The elbow of a gas-spring monitor arm turns on the lower arm and carries the lifting links; 60,000 a year, indoors. Positions are from its swivel axis and underside. From below enter a 25 mm spigot, 17 mm deep, in a flanged bush 28 mm outside, and above it a 10 mm pin up to 46 mm, in a sleeve 12 mm outside and 10 mm long. The links' ears stand 25.5 mm apart inside. The upper pair turns on two M6 shoulder screws, 26.5 mm ahead and 58.5 mm up, the lower on an 8 mm pin in 10 mm bushes, 33.5 mm ahead and 22.5 mm up. Between them a 12 mm wide slider, pushed by a gas spring with up to 860 N, travels 19 mm on an upright M8 bolt 14.5 mm ahead, under an M10 keeper screw. An M6 drag screw meets the spigot 13.5 mm up. The screen's moment reaches 42 N m.

So many seats in one piece call for a casting: A380, die-cast with two slides, seats machined, powder coated.

The moment sets the bearings. The flanged bush sits at the bottom and the sleeve as high as the pin allows, 35 to 45 mm up. Their centres are 35 mm apart, so each carries 42 / 0.035 = 1200 N, or 12 MPa on the sleeve.

The slider's slot is 12.4 mm wide and starts 8 mm ahead of the axis, which leaves 2 mm of metal to the sleeve's bore. Floor and ceiling, at 23 and 52.5 mm, are the slider's stops. A blind hole in the floor holds the bolt's foot, and a bridge above takes the keeper, so the spring's thrust meets solid metal both ways.

The slot runs on forward between two lugs, 23.5 mm across, and the spring passes there. At the upper pivot, bosses widen them to 25 mm, and shallow 6.1 mm seats centre the shoulder screws. The outside is a 42 mm cylinder under a dome.

CAD program (FreeCAD, mm):

```python
"""Elbow."""

import math
import FreeCAD as App
import Part
from FreeCAD import Vector

DRAFT = 1.5
SIDES = (-1, 1)
LIFT = 53
HUB_D = 42
SOCKET_D = 28
BUSH_T = 1.5
SLEEVE_L = 10
SPIGOT_L = (28.5, 18.5)
KING_BORE = 12
KING_L = 50
KING_SEAT = (15, 21)
DRAG_AT = 15
STOCK, END_PLAY = 0.4, 0.5  # left on cast seats for machining; room beyond the end of a bush, spigot or pin
PIVOT_A = (26.5, 58.5)
PIVOT_STEP = (7, -36)
PIVOT_B = (PIVOT_A[0] + PIVOT_STEP[0], PIVOT_A[1] + PIVOT_STEP[1])
LOWEST = 2 * math.degrees(math.atan2(PIVOT_STEP[0], -PIVOT_STEP[1])) - LIFT  # the links' edges meet at LIFT, and again here
LUG_Y = 11.75
LUG_R = 10
PIN_D = 8
STUB_THREAD = 6
STUB_BOSS_Y = 12.5
STUB_SEAT = (6.1, 1.1)  # it centres the plain root of a stub pin's thread
LINK_BUSH = (PIN_D, 10, 5.5, 15, 1)
BOLT_X = 14.5
BOLT_END = 20.5
BOLT_BORE = 9
BOLT_TIP = (6, 2.5)  # plain, it stands in a blind hole in the slot's floor
SLOT_X, SLOT_W, SLOT_Z, SLOT_FRONT, BRIDGE_Z = 8, 12.4, (23, 52.5), 21.5, 62
KEEPER_D = 10
KEEPER_L = 4
KEEPER_Z = BRIDGE_Z - KEEPER_L
KEEPER_THREAD_Z = KEEPER_Z - 1.5
ELBOW_DOME, ELBOW_DOME_R, FLAT_Y, FLAT_Z, FLAT_TURN = (22, 0, 0.5), 62, 18.8, 11, 7

ORIGIN = Vector(0, 0, 0)
X_AXIS = Vector(1, 0, 0)
Z_AXIS = Vector(0, 0, 1)


def tan(angle):
    return math.tan(math.radians(angle))


def polar(radius, angle):
    return radius * math.cos(math.radians(angle)), radius * math.sin(math.radians(angle))


def outline(points):
    return Part.makePolygon(points + points[:1])


def prism(points, way):
    return Part.Face(outline(points)).extrude(way)


def post(x, y, length, width, tip, height):
    """A rib from its tip at z = tip; it grows toward its root."""
    growth = 2 * height * tan(0.6)
    sections = []
    for z, extra in ((tip, 0), (tip + height, growth)):
        a, b = (length + extra) / 2, (width + extra) / 2
        sections.append(outline([Vector(x - a, y - b, z), Vector(x + a, y - b, z), Vector(x + a, y + b, z), Vector(x - a, y + b, z)]))
    return Part.makeLoft(sections, True, True)


def rod(d, start, way, length, taper=0):
    if taper:
        return Part.makeCone(d / 2, d / 2 - length * tan(taper), length, Vector(*start), Vector(*way))
    return Part.makeCylinder(d / 2, length, Vector(*start), Vector(*way))


def cross_hole(d, x, z):
    return rod(d, (x, -HUB_D, z), (0, 1, 0), 2 * HUB_D)


ELBOW_DRAG_Z = DRAG_AT - BUSH_T
SOCKET_L = [length - BUSH_T for length in SPIGOT_L]


def elbow_slot():
    """The slider's guide, and the gap between the lugs."""
    (floor, ceiling), far, rise = SLOT_Z, 80, (SLOT_FRONT - SLOT_X) * tan(1)
    side = [(SLOT_X, floor), (SLOT_FRONT, floor - rise), (SLOT_FRONT, 9), (far, 5), (far, 80), (SLOT_X, 78), (SLOT_X, BRIDGE_Z + 2 * rise), (SLOT_FRONT, BRIDGE_Z),
            (SLOT_FRONT, ceiling + rise / 2), (SLOT_X, ceiling - rise / 2)]
    half_far = SLOT_W / 2 + (far - SLOT_X) * tan(1)
    plan = [(SLOT_X, -SLOT_W / 2), (far, -half_far), (far, half_far), (SLOT_X, SLOT_W / 2)]
    gap = prism([Vector(x, y, 0) for x, y in plan], Vector(0, 0, 100))
    corners = [e for e in gap.Edges if e.BoundBox.ZLength > 50 and e.BoundBox.XMax < SLOT_X + 0.1]
    gap = gap.makeFillet(0.8, corners)
    return gap.common(prism([Vector(x, -HUB_D, z) for x, z in side], Vector(0, 2 * HUB_D, 0)))


KING_Z = SOCKET_L[1] - KING_SEAT[1]
SLEEVE_Z = KING_Z + KING_L - SLEEVE_L - 1


def elbow_core():
    """The socket, and the hollow above it round the slider's guide and the sleeve's boss."""
    core = rod(SOCKET_D - 2 * STOCK, (0, 0, 0), (0, 0, 1), ELBOW_DOME_R, 1)
    core = core.common(Part.makeSphere(ELBOW_DOME_R - 4, Vector(*ELBOW_DOME)))

    # the guide's walls, wider at their upper end
    height = 45
    foot = SOCKET_L[1] + END_PLAY
    top = foot + height
    growth = height * tan(1)
    nose_x, wall_x = SLOT_X - 2.5, SLOT_X + 0.3
    x, y = nose_x + 1, 8.3 - 1  # the centres of the nose's rounded corners
    sections = []
    for z, r in ((foot, 1), (top, 1 + growth)):
        left = Part.makeCircle(r, Vector(x, y, z), Z_AXIS, 90, 180)
        front = Part.makeLine(Vector(x - r, y, z), Vector(x - r, -y, z))
        right = Part.makeCircle(r, Vector(x, -y, z), Z_AXIS, 180, 270)
        rest = Part.makePolygon([Vector(x, -y - r, z), Vector(HUB_D, -y - r, z), Vector(HUB_D, y + r, z), Vector(x, y + r, z)])
        sections.append(Part.Wire([left, front, right] + rest.Edges))
    core = core.cut(Part.makeLoft(sections, True, True))
    wall = [(wall_x, foot), (HUB_D, foot), (HUB_D, top), (wall_x - growth, top)]
    core = core.cut(prism([Vector(x, -20, z) for x, z in wall], Vector(0, 40, 0)))

    core = core.cut(rod(KING_BORE + 6, (0, 0, SLEEVE_Z), (0, 0, 1), 25, -DRAFT))
    core = core.cut(post(-11, 0, 8, 3, SLEEVE_Z + 1, 25))
    # turned to keep its seam in the hollow, off the guide's wall
    king = rod(KING_BORE + 1, (0, 0, SOCKET_L[1]), (0, 0, 1), SLEEVE_Z - SOCKET_L[1], 1).rotated(ORIGIN, Z_AXIS, 180)
    core = core.fuse(king)
    return core.fuse(rod(KING_BORE - STOCK, (0, 0, SLEEVE_Z), (0, 0, 1), SLEEVE_L + 5, DRAFT))


def lug_outline(radius, z):
    """The outline round both pivots, drawn flat."""
    angle = math.degrees(math.atan2(PIVOT_STEP[1], PIVOT_STEP[0]))
    upper = Part.makeCircle(radius, Vector(*PIVOT_A, z), Z_AXIS, angle + 90, angle + 270)
    lower = Part.makeCircle(radius, Vector(*PIVOT_B, z), Z_AXIS, angle - 90, angle + 90)
    dx, dy = polar(radius, angle + 90)
    back = Part.makeLine(Vector(PIVOT_A[0] - dx, PIVOT_A[1] - dy, z), Vector(PIVOT_B[0] - dx, PIVOT_B[1] - dy, z))
    front = Part.makeLine(Vector(PIVOT_B[0] + dx, PIVOT_B[1] + dy, z), Vector(PIVOT_A[0] + dx, PIVOT_A[1] + dy, z))
    return Part.Wire([upper, back, lower, front])


def elbow_lugs():
    """The drafted lugs round both pivots, and the web that ties them to the hub."""
    radius = LUG_R + LUG_Y * tan(DRAFT)
    edge = polar(radius, (LIFT + LOWEST) / 2)
    lugs = Part.makeLoft([lug_outline(LUG_R, -LUG_Y), lug_outline(radius, 0), lug_outline(LUG_R, LUG_Y)], True, True)
    # the web's top edge runs toward the upper lug's edge and ends inside the lug
    web = [(10, PIVOT_B[1] - 3), (PIVOT_B[0], PIVOT_B[1] - 3),
           ((10 + PIVOT_A[0] + edge[0]) / 2, PIVOT_A[1] + (edge[1] - 2) / 2), (10, PIVOT_A[1] - 2)]
    middle = outline([Vector(x, y, 0) for x, y in web])
    end = middle.makeOffset2D(-LUG_Y * tan(DRAFT))
    web = Part.makeLoft([end.translated(Vector(0, 0, -LUG_Y)), middle, end.translated(Vector(0, 0, LUG_Y))], True, True)
    return lugs.fuse(web).removeSplitter().rotated(ORIGIN, X_AXIS, 90)


def elbow_casting():
    elbow = Part.makeCylinder(HUB_D / 2, 2 * HUB_D)
    elbow = elbow.common(Part.makeSphere(ELBOW_DOME_R, Vector(*ELBOW_DOME)))
    for side in SIDES:
        profile = [(side * FLAT_Y, FLAT_Z), (side * (FLAT_Y + 5), FLAT_Z - 7), (side * (FLAT_Y + 5), 80), (side * FLAT_Y, 80)]
        flat = prism([Vector(-HUB_D, y, z) for y, z in profile], Vector(2 * HUB_D, 0, 0))
        corner = Vector(0, side * FLAT_Y, FLAT_Z)
        flat = flat.makeFillet(5, [min(flat.Edges, key=lambda e: e.CenterOfMass.distanceToPoint(corner))])
        elbow = elbow.cut(flat.rotated(ORIGIN, Z_AXIS, side * FLAT_TURN))
    dome = [f for f in elbow.Faces if isinstance(f.Surface, Part.Sphere)][0]
    elbow = elbow.makeFillet(1.5, dome.Edges)
    boss = rod(LINK_BUSH[3], (PIVOT_A[0], -STUB_BOSS_Y, PIVOT_A[1]), (0, 1, 0), 2 * STUB_BOSS_Y)
    return elbow.fuse(elbow_lugs()).fuse(boss).cut(elbow_slot()).cut(elbow_core())


elbow = elbow_casting()
for cut in [rod(SOCKET_D, (0, 0, 0), (0, 0, 1), SOCKET_L[1]), rod(6, (0, 0, ELBOW_DRAG_Z), (-1, 0, 0), HUB_D), rod(KING_BORE, (0, 0, SLEEVE_Z), (0, 0, 1), SLEEVE_L),
            rod(KEEPER_D, (BOLT_X, 0, KEEPER_THREAD_Z), (0, 0, 1), 20), rod(BOLT_BORE, (BOLT_X, 0, SLOT_Z[1] - 1), (0, 0, 1), 20), rod(BOLT_TIP[0] + 0.1, (BOLT_X, 0, BOLT_END), (0, 0, 1), 10),
            cross_hole(STUB_THREAD, *PIVOT_A), cross_hole(LINK_BUSH[1], *PIVOT_B),
            *(rod(STUB_SEAT[0], (PIVOT_A[0], s * STUB_BOSS_Y, PIVOT_A[1]), (0, -s, 0), STUB_SEAT[1]) for s in SIDES)]:
    elbow = elbow.cut(cut)

result = elbow.removeSplitter()
Part.show(result)
```
